An ROV's camera looks out through a round port. A ring in front of that port must carry the lamp and protect its lead.

Datum: the port ring's front face, z ahead.

- Port ring: 104 mm across, with a 1 mm rubber pad on its face. Four M2 threads enter its side, two left and two right, 6.5 mm above and below the middle, at z = -3.5.
- The housing's face lies at z = -7.
- Lamp: a ring 91.6 mm outside, 84.4 inside, 2.5 thick, glued in and shining ahead. Its 3 mm lead leaves at the bottom, sloping 16° back.
- View: keep out of a cone of radius 34 mm at the face, widening to 38 mm at z = 9.
- Room: 12 mm ahead of the face.
- Sea water, knocks against walls; no pressure difference.
- 150 a year.

At 150 a year, with side tabs, a lamp groove and a sloping cable slot in one piece, a mould would need two slides for the tabs' screw holes. Powder-printed PA12 gives all of it without tooling, and is tough enough for knocks.

- The ring is 100 mm across and 8 mm deep, on the rubber pad. Its bore opens from 71 to 80 mm, outside the camera's cone, and the front edges are rounded.
- A groove in the front, 0.3 mm wider than the lamp on each side and 2.5 mm deep, sets the lamp flush.
- Two tabs, 21 mm wide, reach back over the port ring's side and end 0.6 mm short of the housing's face. Each has two 2.4 mm holes, so the screws go in from the side and the front stays free for the lamp.
- At the bottom, a sloping slot, 3.6 mm wide and open to the front along its whole length, runs from under the lamp straight out through a rounded nub. Lamp and lead drop in together and are glued, and the glue fills the slot over the lead. A closed 3.6 mm hole would meet the lamp's groove in an opening of only 2.8 by 2.3 mm, too small to thread the 3 mm lead through.
- The nub reaches back to z = -2 outside a radius of 52.15 mm, where it clears the port ring. If it ended level with the ring's back, at z = 1, the slot would break out of it over the last 4.8 mm and leave the lead partly bare. Over the port ring's edge, outside the pad's 101 mm, the nub ends at z = 0.5. So at least 0.7 mm of wall lies under the slot, where a back at z = 1 would leave only 0.3 mm.

CAD program (build123d, mm):

```python
"""Bezel. z points ahead and y up; the port ring's front face, the brief's datum, lies at z = 14 (PORT_TOP)."""

from math import cos, radians, sin
from build123d import *

CUT = Mode.SUBTRACT
ON = (Align.CENTER, Align.CENTER, Align.MIN)
CLEAR = {2: 2.4, 2.5: 2.9, 3: 3.4, 4: 4.5, 5: 5.5, 10: 10.2, 16: 16.2}
SIDES = (1, -1)  # port, starboard


def polar(r, angle):
    return r * cos(radians(angle)), r * sin(radians(angle))


CAP_FACE = 7
PORT_R = 52
PORT_TOP = 14
GASKET_T = 1
BEZEL_R, BEZEL_Z, BEZEL_TOP, BEZEL_BORE_R, BEZEL_MOUTH_R = 50, PORT_TOP + GASKET_T, 23, 35.5, 40
LAMP_R, LAMP_W, LAMP_T = 44, 3.6, 2.5
TAB_W, TAB_R, TAB_SCREW_Y, TAB_SCREW_Z, TAB_DIMPLE = 21, 54.5, 6.5, 10.5, (2.5, 1)
NUB_Y, NUB_Z, LAMP_LEAD_SLOPE = -54, PORT_TOP - 2, 16


def profile(points):
    """A closed outline of (radius, z) points, ready to revolve about z."""
    with BuildSketch(Plane.XZ) as outline:
        with BuildLine():
            Polyline(*points, close=True)
        make_face()
    return outline.sketch


def drum(d, z0, z1, mode=Mode.ADD, at=((0, 0),)):
    """Upright cylinders from z0 to z1 in the part that is being built."""
    with Locations(*[(x, y, z0) for x, y in at]):
        Cylinder(d / 2, z1 - z0, align=ON, mode=mode)


def slab(x, y, z, mode=Mode.ADD):
    """A box between two values on each axis."""
    with Locations((sum(x) / 2, sum(y) / 2, sum(z) / 2)):
        Box(abs(x[1] - x[0]), abs(y[1] - y[0]), abs(z[1] - z[0]), mode=mode)


def bores(places, d, depth):
    """Holes that go into the part from each place, against its z."""
    with Locations(*places):
        Cylinder(d / 2, depth, align=(Align.CENTER, Align.CENTER, Align.MAX), mode=CUT)


def facing(origin, way):
    return Plane(origin=origin, z_dir=way).location


TAB_SCREWS = [facing((s * TAB_R, t * TAB_SCREW_Y, TAB_SCREW_Z), (s, 0, 0)) for s in SIDES for t in SIDES]
LAMP_LEAD = facing((0, -LAMP_R, BEZEL_TOP - LAMP_T - 1.2), (0, *polar(1, 180 + LAMP_LEAD_SLOPE)))  # from under the lamp out through the nub

with BuildPart() as bezel:
    with BuildSketch(Plane.XZ) as rim:
        Polygon((BEZEL_BORE_R, BEZEL_Z), (BEZEL_R, BEZEL_Z), (BEZEL_R, BEZEL_TOP), (BEZEL_MOUTH_R, BEZEL_TOP), (BEZEL_BORE_R, BEZEL_Z + 1.5), align=None)
        fillet(rim.vertices().group_by(Axis.Y)[-1], 1.8)
    revolve(axis=Axis.Z)
    with BuildPart() as tabs:
        for side in SIDES:
            slab((side * (BEZEL_R - 3), side * TAB_R), (-TAB_W / 2, TAB_W / 2), (CAP_FACE + 0.6, BEZEL_TOP - 1))
        fillet(tabs.edges().filter_by(Axis.Y).group_by(Axis.Z)[-1], 2)
        drum(2 * PORT_R + 0.3, CAP_FACE, BEZEL_Z, CUT)
    bores(TAB_SCREWS, CLEAR[2], 4)
    bores([Pos(s * (BEZEL_R + TAB_DIMPLE[0] / 2 + 0.3), TAB_SCREW_Y, BEZEL_TOP - 1) for s in SIDES], *TAB_DIMPLE)
    # the nub under the rim lets the lamp's lead out
    with BuildPart() as nub:
        slab((-4, 4), (NUB_Y - 4, -BEZEL_R + 3), (NUB_Z, BEZEL_TOP - 1))
        fillet(nub.edges().filter_by(Axis.Z).group_by(Axis.Y)[0], 3.5)
        drum(2 * PORT_R + 0.3, CAP_FACE, PORT_TOP + 0.5, CUT)  # clear of the port ring
        drum(2 * BEZEL_R + 1.3, PORT_TOP, BEZEL_Z, CUT)  # and of its pad, which is 101 across
    # the lead's slot is open to the front, so that lamp and lead drop in together; its round floor lies 0.1 under the lead
    with BuildSketch(Plane(LAMP_LEAD.position, (1, 0, 0), Plane(LAMP_LEAD).z_dir).offset(-1)):
        with Locations((0, 5.2)):
            SlotCenterToCenter(10, 3.6, rotation=90)
    extrude(amount=21, mode=CUT)
    r0, r1 = LAMP_R - LAMP_W / 2 - 0.3, LAMP_R + LAMP_W / 2 + 0.3
    revolve(profile([(r0, BEZEL_TOP), (r1, BEZEL_TOP), (r1, BEZEL_TOP - LAMP_T), (r0, BEZEL_TOP - LAMP_T)]), Axis.Z, mode=CUT)

result = bezel.part
```
